Users of a gripper with a strong permanent magnet need a warning on its housing, which is made of two anodised aluminium blocks bolted together.

- Place: the flat top face, 32 mm wide between its edge chamfers. Measured from the front of the housing block, the free length between the mouths of two hose ports, centred at 7.5 and 54.5 mm, runs from 12.7 to 49.3 mm. The ports are G1/8 and lie on the face's centre line; their fittings seal on this face with a shoulder 14 mm across, which must stay clear of the label.
- The seam between the blocks lies at 15 mm. The label must cross it, so that opening the housing disturbs the label.
- It must not stand out by more than 0.5 mm, as grippers sit side by side.
- Oil, wiping and 5 to 60 °C.
- The warning sign is printed separately.
- 3,000 a year.

A warning sign is a triangle on yellow, so the label takes that outline and wastes no film around it. The sides are 13.4 mm before rounding. With corners of 1.2 mm radius it measures 11.6 x 10.4 mm and fits between the port mouths. Placed with its base 13.3 mm from the front, it has 1.7 mm on the front block and the rest on the rear one, so it bridges the seam. On the centre line, though, it would miss the need: the front fitting's shoulder reaches 14.5 mm from the front, so it would land on the base by 1.2 mm, tear the film and seal badly. The label is therefore stuck on with its middle 10 mm to one side of the centre line. There it lies from 4.2 to 15.8 mm off the line, still on the flat and across the seam, and clears the shoulder by 0.6 mm. The model below holds only the label itself; a comment gives its place on the housing.

The rounded corners are harder to lift when the housing is wiped. Polyester film stands up to oil better than paper, and at 0.1 mm it lies nearly flush. The film is self-adhesive and is cut on a steel-rule die, a cheap tool for a plain outline.

The model, in build123d:

```python
"""Warning label."""

from math import sqrt
from build123d import *

# Stuck on with its base 13.3 from the housing's front and its middle 10 to one side of the ports' centre line, clear of the fitting
LABEL_SIDE, LABEL_R, LABEL_T = 13.4, 1.2, 0.1
LABEL_CORNERS = [(0, -LABEL_SIDE / 2), (LABEL_SIDE * sqrt(3) / 2, 0), (0, LABEL_SIDE / 2)]

with BuildPart() as label:
    with BuildSketch() as outline:
        Polygon(*LABEL_CORNERS, align=None)
        fillet(outline.vertices(), LABEL_R)
    extrude(amount=LABEL_T)

result = label.part
```
